We need the piece that spreads the screw load on top of a 28-inch carbon propeller. The propeller's hub is 36 mm across and 8 mm thick. Four M3 x 16 button screws, heads 5.7 mm, pass through it on a 23 mm circle into the motor, whose threads are 8 mm deep. The motor shaft centres the propeller and ends 2 mm below the hub's top face, so nothing stands proud. The rotor pulls up with 104 N, takes 3.4 N m of torque and turns at up to 4,400 rpm, so the piece must not upset the balance. It lives in rain and powder, and comes off whenever a propeller is changed. 240 a year.

Screw heads straight on carbon would dig in, so a flat disc goes between. It is laser cut from 2 mm 6061-T6, tumbled to take off the burrs, and anodised.

A round disc with four equal holes is balanced by its shape. At 32 mm across it reaches 1.6 mm past the screw heads and stays inside the 36 mm hub. The holes are 3.4 mm. The middle is solid, since the shaft ends below the face.

With 2 mm of plate and 8 mm of hub, the M3 x 16 screws reach 6 mm into the motor's 8 mm threads. Thrust adds 26 N to each screw. Clamping friction should carry the torque; if it failed, each screw would see 74 N sideways.

The model, in build123d:

```python
"""Propeller plate."""

from math import cos, radians, sin
from build123d import *

PROP_PCD = 23
PROP_PLATE = 32
PROP_PLATE_T = 2
CLEAR = {2.5: 2.9, 3: 3.4, 4: 4.5, 6: 6.6}
CUT = Mode.SUBTRACT


def circle_of(d, count, start=0):
    return [(d / 2 * cos(radians(start + k * 360 / count)), d / 2 * sin(radians(start + k * 360 / count))) for k in range(count)]


with BuildPart() as plate:
    with BuildSketch():
        Circle(PROP_PLATE / 2)
        with Locations(circle_of(PROP_PCD, 4, 45)):
            Circle(CLEAR[3] / 2, mode=CUT)
    extrude(amount=PROP_PLATE_T)

result = plate.part
```
